A hoist's first gearbox shaft takes torque from a slip clutch and carries the holding brake at its other end. All positions run from the inner face of the 6000 bearing, positive toward the motor.

Brake hub, bore 10 mm: -29 to -14.5. Lip seal for 10 mm: -11.5 to -8.5. Bearing 6000: -8 to 0. Mating gear, 72 teeth, module 1.25, shift -0.4: 3 to 15, at 51.9 mm between centres, driven at 6.55:1. Bearing 6001 (bore 12 mm): 40 to 48. Lip seal for 12 mm: 48.5 to 51.5. Clutch hub, bore 10 mm: 82 to 134, to be held endways. The motor's shaft begins at 138.

The clutch passes 3.1 Nm at most and the brake 4.7 Nm, at 2,800 rpm. Hub keys are 3 mm wide. Yearly quantity: 150.

Torque is small, so the bearings, seals and hubs set the diameters: 10 mm at both ends and 12 mm from the second bearing through its seal. The shaft is 167 mm long and ends 1 mm short of the motor's.

The 6.55:1 ratio to 72 teeth gives 11 teeth, cut into the shaft with a shift of +0.4. They are 14 mm long for the 12 mm gear. A 15 mm shoulder must hold the 6001 bearing, and it stands higher than the teeth's 11.6 mm root. An 11.4 mm neck, 14 mm long, therefore gives the hob room to run out before it.

The brake key is the most loaded: 4.7 Nm / 5 mm = 940 N on 9 x 1.2 mm, or 87 MPa. A clip groove behind the clutch hub holds it.

16MnCr5 is turned between collet and centre, keyed, hobbed and case-hardened. The seats are ground between centres, so they run true at 2,800 rpm.

The part in CadQuery (millimetres):

```python
"""Input shaft. Z runs toward the motor; the inner face of the 6000 bearing, from which the brief measures, lies at z = -76."""

import math
import cadquery as cq

BODY_HALF = 76
BULKHEAD = (-36, -24)
MODULE_M, SHIFT, BACKLASH, TEETH = 1.25, 0.4, 0.05, 11
FIRST_Z = (-73, -61)
GEAR_COVER_T = 12
CLUTCH_Z = (6, 58)
BRAKE_PLATE_T = 2
COVER_FACE = -BODY_HALF - GEAR_COVER_T
KEY_DEPTH = 1.8  # DIN 6885: depth in the shaft


def stepped(z, steps, lead=0.5):
    """The outline (radius, z) of a shaft that starts at z and runs through steps (diameter, end), with a chamfer at each end."""
    line = []
    for d, end in steps:
        line += [(d / 2, z), (d / 2, end)]
        z = end
    (r0, z0), (r1, z1) = line[0], line[-1]
    return [(r0 - lead, z0), (r0, z0 + lead), *line[1:-1], (r1, z1 - lead), (r1 - lead, z1)]


def centre_holes(z0, z1):
    """The 60 degree centres in both ends of a shaft that is ground between them, as the inner side of its half section."""
    depth = 1.4 * math.sqrt(3)
    return [(1.5, z1), (0.1, z1 - depth), (0, z1 - depth), (0, z0 + depth), (0.1, z0 + depth), (1.5, z0)]


def key_seat(d, width, length, z):
    """The cutter for a closed keyway on the +X side of a shaft."""
    return cq.Workplane("YZ", origin=(d / 2 - KEY_DEPTH, 0, z)).slot2D(length, width, 90).extrude(width)


def gear(teeth, shift, z0, z1):
    """Involute teeth of 20 degrees, the first on +X, between two heights."""
    pressure, pitch = math.radians(20), MODULE_M * teeth / 2
    base, tip = pitch * math.cos(pressure), MODULE_M * (teeth + 2 + 2 * shift) / 2
    root = tip - 2.25 * MODULE_M

    def involute(a):
        return math.tan(a) - a

    def half(r):
        thickness = MODULE_M * (math.pi / 2 + 2 * shift * math.tan(pressure)) - BACKLASH
        return thickness / (2 * pitch) + involute(pressure) - involute(math.acos(min(base / r, 1)))

    low = max(base, root + 0.3 * MODULE_M)
    flank = [(r, half(r)) for r in (low + (tip - low) * k / 4 for k in range(5))]
    foot = (root, min(flank[0][1] + 0.25 * MODULE_M / root, 0.93 * math.pi / teeth))

    outline = cq.Workplane("XY", origin=(0, 0, z0))
    for k in range(teeth):
        turn = 2 * math.pi * k / teeth
        rise, fall = [
            [(r * math.cos(turn + side * a), r * math.sin(turn + side * a)) for r, a in [foot, *flank]]
            for side in (-1, 1)
        ]
        outline = outline.lineTo(*rise[0]) if k else outline.moveTo(*rise[0])
        outline = (
            outline.lineTo(*rise[1])
            .threePointArc(rise[2], rise[3])
            .threePointArc(rise[4], rise[5])
            .lineTo(*fall[5])
            .threePointArc(fall[4], fall[3])
            .threePointArc(fall[2], fall[1])
            .lineTo(*fall[0])
        )
    return outline.close().extrude(z1 - z0)


CLIP_GROOVE = (8, 1.1)

INPUT_TEETH = (FIRST_Z[0] - 1, FIRST_Z[1] + 1)
BRAKE_Z = COVER_FACE - BRAKE_PLATE_T
INPUT_NECK = (11.4, INPUT_TEETH[1] + 14)  # room for the hob to run out
INPUT_SHAFT = stepped(
    BRAKE_Z - 16,
    [(10, -BODY_HALF), INPUT_NECK, (15, BULKHEAD[0] - 0.2), (12, CLUTCH_Z[0]), (10, CLUTCH_Z[1] + 3)],
    0.4,
)
INPUT_KEYS = [(10, 3, 12, BRAKE_Z - 8), (10, 3, 20, sum(CLUTCH_Z) / 2)]

part = (
    cq.Workplane("XZ")
    .polyline(INPUT_SHAFT + centre_holes(INPUT_SHAFT[0][1], INPUT_SHAFT[-1][1]))
    .close()
    .revolve(360, (0, 0), (0, 1))
    .union(gear(TEETH, SHIFT, *INPUT_TEETH))
)

clip_groove = (
    cq.Workplane("XY", origin=(0, 0, CLUTCH_Z[1]))
    .circle(10)
    .circle(CLIP_GROOVE[0] / 2)
    .extrude(CLIP_GROOVE[1])
)
part = part.cut(clip_groove)

for key in INPUT_KEYS:
    part = part.cut(key_seat(*key))

result = part
```
